A rubber boot covers a car's ball joint. Its upper bead sits in a groove of the steel housing, and this part has to keep it pressed there.

It lies in a groove round the outside of the boot. The groove's floor is 47.8 mm across and 2.9 mm wide. Above it the bead is 49.4 mm across; below it the boot swells to 51.5 mm.

- Press all round, without a gap, and keep pressing as the rubber settles.
- Go on last, over the fitted boot, without screws or a closing tool.
- Stay within 52 mm across, as the housing swings past other parts during alignment.
- Withstand road salt, spray and -40 to 100 °C.
- 20,000 a year.

The grip has to outlast the settling of the rubber, so it comes from a spring and not from a crimped band. The part is a coil of 0.9 mm spring steel wire, wound smaller than it sits and opened to wind it into the groove.

Two full turns leave no gap in the pressure. At a pitch of 1 mm they stand 2 x 1 + 0.9 = 2.9 mm high, which fills the groove, so the coil can't wander.

As fitted, the wire's centre runs at a radius of 24.25 mm and bites 0.1 mm into the rubber. The outside is then 49.4 mm, level with the bead, so nothing stands out to be caught.

Coiling needs no special tool for each size. The wire is coated afterwards against salt.

CAD program (FreeCAD, mm):

```python
"""Large boot ring."""

import math

import FreeCAD as App
import Part
from FreeCAD import Vector

WAIST = (25.3, -1.8)  # radius and height
BELL = [(23.9, 13), (24.9, 8), WAIST, (23, -10.5), (17.4, -18.5)]
WIRE_D, WIRE_PITCH, WIRE_TURNS = 0.9, 1, 2
BITE = 0.1  # of the rings into the rubber
BIG_R = BELL[0][0] + WIRE_D / 2 - BITE
radius = BIG_R
wire = WIRE_D
pitch = WIRE_PITCH

coil = Part.Wire(Part.makeHelix(pitch, pitch * WIRE_TURNS, radius).Edges)
start = Part.makeCircle(
    wire / 2,
    Vector(radius, 0, 0),
    Vector(0, 2 * math.pi * radius, pitch),
)
ring = coil.makePipeShell([Part.Wire([start])], True, True)

result = ring
Part.show(result)
```
